Housing for the two ball bearings on which a wafer gripper's head turns, fitted into a tower wall from outside.

- Datum: bearing axis and the wall's outer face, lengths positive outward.
- Wall: 20 mm thick, bore 45 mm.
- Bearings: 25 x 37 x 7 mm, at -13.5 to -6.5 and at -2.5 to +4.5. A spacer of 28 mm diameter parts their inner rings.
- Play must be taken out by a wave washer between the outer rings: 36.6 mm outside, 1.6 mm high as fitted, 60 N.
- The spindle's nose turns inward of -14.5.
- A stop arm sweeps past from +6.1 outward.
- On the wall, rubber stops leave a radius of 34 mm free. A sensor's nut, 7 mm across flats, sits 30 mm below the axis and 9 mm aside.
- Belt pull: 1.8 N m / 25.5 mm = 71 N, at +14.5.
- 80 a year, for a clean room at 5 to 40 °C.

Nearly every surface is round about one axis, so the housing is turned from 6061 aluminium.

The outer bearing, nearest to the belt, is pressed in with 0.01 mm of interference against a shoulder. The inner one slides in a seat 0.02 mm over size, and the wave washer pushes it away from the same shoulder. If both were pressed in, the 60 N could not reach the balls. The rings stand 4 mm apart; less 1.6 mm for the washer, that leaves a shoulder 2.4 mm thick. Its 34 mm bore clears the spacer by 3 mm all round.

A spigot 44.96 mm in diameter and 13.5 mm long centres the housing in the wall. The flange is 4.5 mm thick and 66 mm across, 1 mm short of the rubber stops. Four M3 screws on a 56 mm circle are countersunk, because the stop arm passes only 1.6 mm over the flange and would strike raised heads. A flat 25 mm below the axis makes room for the sensor's nut.

The part in CadQuery (millimetres):

```python
"""Bearing cartridge. Its inner end lies on z = 0, 13.5 inward of the wall's outer face; z points outward."""

import cadquery as cq

FIT = 0.04  # running play, taken off the shaft
RING_PRESS = 0.01
EDGE, LEAD_IN = 0.5, 0.3  # broken edges, and the mouths of seats
CLEAR = {2: 2.4, 2.5: 2.9, 3: 3.4, 4: 4.5, 5: 5.5, 6: 6.6, 8: 9}
SINK = 2.24  # an ISO 10642 head, in diameters
B6805 = {"bore": 25, "outside": 37, "width": 7}
RING_SHOULDER, RING_SLIP = 1.5, 0.02  # a preloaded outer ring slides in its seat
HEAD_WAVE = {"bore": 30.6, "outside": 36.6, "sheet": 0.4, "fitted": 1.6, "free": 3.8, "newtons": 60}
UPRIGHT_T = 20
NOSE_AT = 1.5  # from the wall's inner face outward to the plane from which FRONT_BEARING counts
CARTRIDGE_D, CARTRIDGE_FLANGE, CARTRIDGE_PCD, CARTRIDGE_FLAT = 45, 66, 56, 25
FRONT_BEARING = 5
BEARING_GAP = 4
CARTRIDGE_L = 2 * B6805["width"] + BEARING_GAP
CARTRIDGE = (B6805, HEAD_WAVE, CARTRIDGE_D - FIT, UPRIGHT_T - NOSE_AT - FRONT_BEARING, CARTRIDGE_FLANGE, CARTRIDGE_L)


def make_flanged_housing(bearing, wave, spigot, spigot_l, flange, length, screw_circle):
    """The bearing at the flange is pressed against the shoulder; the other slides, preloaded by a wave washer."""
    outside, width = bearing["outside"], bearing["width"]
    tight, loose, shoulder = (outside - RING_PRESS) / 2, (outside + RING_SLIP) / 2, outside / 2 - RING_SHOULDER
    low, high = width + wave["fitted"], length - width
    return (
        cq.Workplane("XZ")
        .polyline([
            (loose + LEAD_IN, 0), (spigot / 2 - EDGE, 0), (spigot / 2, EDGE), (spigot / 2, spigot_l),
            (flange / 2, spigot_l), (flange / 2, length),
            (tight + LEAD_IN, length), (tight, length - LEAD_IN), (tight, high),
            (shoulder, high), (shoulder, low), (loose, low), (loose, LEAD_IN),
        ])
        .close()
        .revolve(360, (0, 0), (0, 1))
        .copyWorkplane(cq.Workplane("XY", origin=(0, 0, length)))
        .polarArray(screw_circle / 2, 45, 360, 4)
        .cskHole(CLEAR[3], SINK * 3, 90)
    )


housing = make_flanged_housing(*CARTRIDGE, CARTRIDGE_PCD)

# room for the jaw sensor's nut
beyond_flat = (
    cq.Workplane("XY")
    .box(2 * CARTRIDGE_FLANGE, CARTRIDGE_FLANGE, 3 * CARTRIDGE_L)
    .translate((0, -CARTRIDGE_FLAT - CARTRIDGE_FLANGE / 2, 0))
)
cartridge = housing.cut(beyond_flat)

result = cartridge
```
